- Top or bottom member of a container door leaf's frame, and seat for a bracket of the lock bar.
- Fits between two upright stiles, 995 mm apart and 40 mm deep; front and back lie flush with them. Datum: the middle of the span, on the outer face.
- Ribbed sheet meets its inner long edge; a rubber seal runs round the leaf.
- Bracket: base plate 90 mm wide and 100 mm high, centred 402.5 mm from the datum toward the lock side, at mid-height of this part. Two M8 bolts, 68 mm apart, put in from outside.
- Bracket pull: 1 kN, either way. The bracket must be replaceable on site.
- Once the frame is welded, there is no way in from the ends.
- Rain and salt spray.
- 240 a year.

A closed tube 40 mm deep matches the stiles and stays stiff against twist, which keeps the seal's face flat. I make it 150 mm high: the bracket's plate is 100, so it lies wholly on the flat with 25 mm to spare above and below, well away from the rounded corners. The wall is 3 mm. With the bracket near one end, 1 kN bends the tube at only about 5 MPa.

The ends disappear into the welded frame, so no nut can be held inside. The outer wall has two 11 mm holes, 68 mm apart, for M8 blind rivet nuts. They give a steel thread that outlasts a tapped 3 mm wall when a bracket is changed.

The section is stocked, so the rail is just sawn square to 995 mm and drilled in a jig. Turned end for end it would put the holes at the hinge; the welder has to watch for that. S235, painted with the leaf.

CAD program (CadQuery, mm):

```python
"""Door rail. The origin is in the middle of the tube, 20 behind the datum on the outer face; the outer face looks toward -y, and the lock side is +x."""

import cadquery as cq

BOTH = (-1, 1)

DOOR_W = 1195
DOOR_GAP = 40
DOOR_STILE = (80, 40, 3)
DOOR_RAIL = (40, 150, 3)
DOOR_RAIL_L = DOOR_W - DOOR_GAP - 2 * DOOR_STILE[0]
LOCK_X = 1020
LOCK_BOLT = 34
RIVET_NUT = (11, 16)  # M8, flush, in the door rails' outer wall


def tube(section, length):
    """A cut length of hollow section, its middle at the origin."""
    w, h, wall = section
    outer = cq.Workplane().box(length, w, h).edges("|X").fillet(1.5 * wall)
    inner = cq.Workplane().box(length, w - 2 * wall, h - 2 * wall).edges("|X").fillet(0.5 * wall)
    return outer.cut(inner)


holes = (
    cq.Workplane("XZ", origin=(0, -DOOR_RAIL[0] / 2, 0))
    .pushPoints([(LOCK_X - (DOOR_GAP + DOOR_W) / 2 + s * LOCK_BOLT, 0) for s in BOTH])
    .circle(RIVET_NUT[0] / 2)
    .extrude(-DOOR_RAIL[2])
)

rail = tube(DOOR_RAIL, DOOR_RAIL_L).cut(holes)

result = rail
```
